Every digit of a robot hand ends in a replaceable pad that presses on the object. The pad carries a round force film of 7 mm, covered by a silicone cushion of 7.5 mm. Fifteen pads are needed a year, all alike.

Measured from the tip, and from the plane through the digit's joint:
- The end link's seat is 1.2 mm behind the plane and reaches 8.5 mm back from the tip. It then slopes to 1.6 mm in front of the plane at 10.9 mm, and ends at a wall at 14.2 mm.
- The narrowest digit is 12 mm wide, and its palm side lies 6.4 mm in front of the plane.
- M1.6 screws come through the link from behind, 4 mm from the tip and 6 mm apart. They reach 2.2 mm past the seat.
- The film's centre is 10 mm from the tip and takes 3 N.
- Objects such as fruit must not be cut.

The film needs a flat bed and the fruit needs soft edges; these two set the face. A flat of 8 × 8 mm holds the 7.5 mm cushion. Round it, the side edges have a 2 mm radius, and the nose has one of 6 mm.

The back is stepped like the link. The pad is about 7.2 mm thick at the screws, enough for blind M1.6 threads 2.9 mm deep, so no screw shows or presses on the film. Behind them it thins to 4.5 mm. It rests on the front seat alone, and its heel stays 0.2 mm off the link.

The film's centre therefore lies beyond the seat's flat, which ends about 7.2 mm from the tip. Pressing with 3 N levers on the screws with 3 × 2.8 / 3.2 = 2.6 N, which is harmless.

Fifteen a year don't pay for a mould or a die. The pads are milled from 7075-T6 with a corner rounding cutter, and tumbled to take off the last sharpness.

The part in CadQuery (millimetres):

```python
"""Tip pad."""

import cadquery as cq

CORNER = 2.1  # inside corners, for a 4 mm cutter
PITCH = {1.6: 0.35, 2: 0.4, 2.5: 0.45, 3: 0.5, 4: 0.7}
OUTER_H = 12
PAD_L, PAD_FRONT, PAD_SEAT, PAD_STEP, PAD_NOSE, PAD_EDGE = 14, 6.3, 1.2, 1.8, 6, 2
PAD_RAMP = (10.8, 8.3)  # from the tip to the two ends of the pad's step
PAD_SCREWS = [(-4, OUTER_H / 2 + side * 3) for side in (-1, 1)]


def pad_outline():
    """The pad's corners (x, y, r), taken anticlockwise, with a radius at each corner."""
    return [
        (-PAD_L, -PAD_FRONT, 0),
        (0, -PAD_FRONT, PAD_NOSE),
        (0, PAD_SEAT, 0),
        (-PAD_RAMP[1], PAD_SEAT, 2.3),
        (-PAD_RAMP[0], -PAD_STEP, CORNER),
        (-PAD_L, -PAD_STEP, CORNER),
    ]


def tapped(d, points, depth):
    """Threaded holes down from the pad's seat, each with the pilot below its thread."""
    thread = cq.Workplane("XZ", origin=(0, PAD_SEAT, 0)).pushPoints(points).circle(d / 2).extrude(depth)
    core = (
        cq.Workplane("XZ", origin=(0, PAD_SEAT, 0))
        .pushPoints(points)
        .circle((d - PITCH[d]) / 2)
        .extrude(depth + 2 * PITCH[d])
    )
    return thread.union(core)


part = cq.Workplane("XY").polyline([(x, y) for x, y, r in pad_outline()]).close().extrude(OUTER_H)
for x, y, r in pad_outline():
    if r:
        part = part.edges("|Z").edges(cq.selectors.NearestToPointSelector((x, y, OUTER_H / 2))).fillet(r)

part = (
    part.faces("|Z")
    .edges()
    .filter(lambda e: e.Center().y < -PAD_FRONT + 0.01 or e.Center().x > -3)
    .fillet(PAD_EDGE)
)

result = part.cut(tapped(1.6, PAD_SCREWS, 2.9))
```
